A small 6 V motor needs its drive pinion. Measure everything from the motor's front face.

The ground shaft is 1.5 mm in diameter and ends at 4.7 mm; the motor's bearing boss takes up the first 1.4 mm. The mating wheel is acetal: 52 teeth, module 0.3, 20° pressure angle, profile shift −0.45. It lies from 2.9 to 4.1 mm and can float up by 0.3. Its axis is 9.6 mm away. The pinion turns inside a fixed round well, 4.96 mm across at its narrowest.

At stall it passes 6.3 mN·m; running free it turns at 13,700 rpm, in light grease. It must stay on the shaft without any other fastening. We make 50,000 a year.

The centre distance and module leave 12 teeth. Cut plain, so few would be undercut; that takes a shift of at least 0.30, and I use +0.35. The tips are then 4.41 mm across, 0.27 mm clear of the well.

The teeth carry only 3.5 N (6.3 mN·m at 1.8 mm) against a soft wheel, so free-cutting brass is enough. It is turned from bar, reamed and hobbed.

The bore is 1.48 mm, a press fit of 0.02 on the shaft, with a 0.15 mm lead-in at each mouth. That leaves 0.79 mm of brass under the tooth roots.

The pinion is 2.2 mm long and ends flush with the shaft. It then overlaps the wheel by 0.4 mm below and 0.6 above, so the full tooth width stays in mesh when the wheel floats.

CAD program (CadQuery, mm):

```python
"""Motor pinion. z = 0 is its end toward the motor, 2.5 mm from the motor's front face."""

from math import acos, cos, pi, radians, sin, tan
import cadquery as cq

PRESSURE_ANGLE = 20
MODULE, TEETH, SHIFT, BACKLASH = 0.3, 12, 0.35, 0.015
TIP_R = MODULE * (TEETH / 2 + 1 + SHIFT)
ROOT_R = TIP_R - 2.25 * MODULE

PIN_PRESS = 0.02
LEAD_IN = 0.15
MOTOR_PINION_L = 2.2
SHAFT_D = 1.5


def teeth():
    """The outline of an involute spur gear, with a tooth on +x."""
    m, z, angle = MODULE, TEETH, radians(PRESSURE_ANGLE)
    tip, root, base = TIP_R, ROOT_R, m * z / 2 * cos(angle)
    start = max(root + m / 2, base)
    flank = (start + tip) / 2

    def involute(a):
        return tan(a) - a

    def half_angle(r):
        on_pitch = (pi / 2 + 2 * SHIFT * tan(angle) - BACKLASH / m) / z
        return on_pitch + involute(angle) - involute(acos(min(base / r, 1)))

    def at(r, a):
        return r * cos(a), r * sin(a)

    outline = cq.Workplane("XY").moveTo(*at(start, -half_angle(start)))
    for middle in (2 * pi * k / z for k in range(z)):
        outline = (
            outline
            .threePointArc(at(flank, middle - half_angle(flank)), at(tip, middle - half_angle(tip)))
            .threePointArc(at(tip, middle), at(tip, middle + half_angle(tip)))
            .threePointArc(at(flank, middle + half_angle(flank)), at(start, middle + half_angle(start)))
            .threePointArc(at(root, middle + pi / z), at(start, middle + 2 * pi / z - half_angle(start)))
        )
    return outline.close()


def bore(d, z0, z1):
    """A through bore with a lead-in at each mouth."""
    r = d / 2
    return (
        cq.Workplane("XZ")
        .polyline([(0, z0), (r + LEAD_IN, z0), (r, z0 + LEAD_IN), (r, z1 - LEAD_IN), (r + LEAD_IN, z1), (0, z1)])
        .close()
        .revolve(360, (0, 0), (0, 1))
    )


result = teeth().extrude(MOTOR_PINION_L).cut(bore(SHAFT_D - PIN_PRESS, 0, MOTOR_PINION_L))
```
